A reformer's frame stands on four corner legs, each made of two boards at right angles. This is the board that runs along one side of the corner.

- The frame's lower edge is 223 mm above the floor. Its boards are 30 mm thick, and the leg must be flush with them outside.
- The frame board above has two holes, 10 mm in diameter and 31 mm deep, on its centre line, 58 and 100 mm from the outer corner.
- The partner board meets this one at the corner. Neither may show a joint face or a screw.
- One whole leg carries up to 850 N.
- The air is humid at times, and the floor is mopped.
- Three are needed in each machine, 1,200 a year.

Strength hardly matters here: even the full 850 N on this one board is under 0.3 MPa. The joints decide the shape. I use beech, 30 mm thick to match the frame, 223 mm high and 124 mm wide, which leaves 19 mm of wood beyond the outer frame dowel.

The corner is mitred, so both outer faces run to the edge. Two 10 mm dowels cross the mitre, 80 and 160 mm above the floor. They sit 21 mm in from the outer faces, because from the middle of the mitre their 20.5 mm holes would come out through the face.

Two holes in the top, 31 mm deep, take 60 mm dowels into the frame. The grain stands upright, across that of the frame, so only these dowels are glued and the board can swell. Upright edges are rounded to 5 mm. The piece is sawn, bored and lacquered.

CAD program (CadQuery, mm):

```python
"""Right leg board. Half a leg, which runs along x; the origin is on the floor, under the frame's outer corner."""

import cadquery as cq

UP = (0, 0, 1)
HEIGHT = 368
BOARD = 30
DEPTH = 145
EDGE_R = 5
LEG_H = HEIGHT - DEPTH
LEG_W = 124
DOWEL, MITRE_DOWEL, LEG_DOWEL, MITRE_AT = 10, 40, 60, 21
LEG_DOWELS, TOP_DOWELS = (80, 160), (58, 100)

mitre = cq.Workplane("XY").polyline([(0, 0), (BOARD, BOARD), (0, BOARD)]).close().extrude(LEG_H)
mitre_face = cq.Workplane(cq.Plane(origin=(MITRE_AT, MITRE_AT, 0), xDir=UP, normal=(-1, 1, 0)))

board = (
    cq.Workplane("XY")
    .box(LEG_W, BOARD, LEG_H, centered=False)
    .edges("|Z")
    .fillet(EDGE_R)
    .cut(mitre)
    .copyWorkplane(mitre_face)
    .pushPoints([(z, 0) for z in LEG_DOWELS])
    .hole(DOWEL, MITRE_DOWEL / 2 + 0.5)
    .copyWorkplane(cq.Workplane("XY", origin=(0, 0, LEG_H)))
    .pushPoints([(x, BOARD / 2) for x in TOP_DOWELS])
    .hole(DOWEL, LEG_DOWEL / 2 + 1)
)

result = board
```
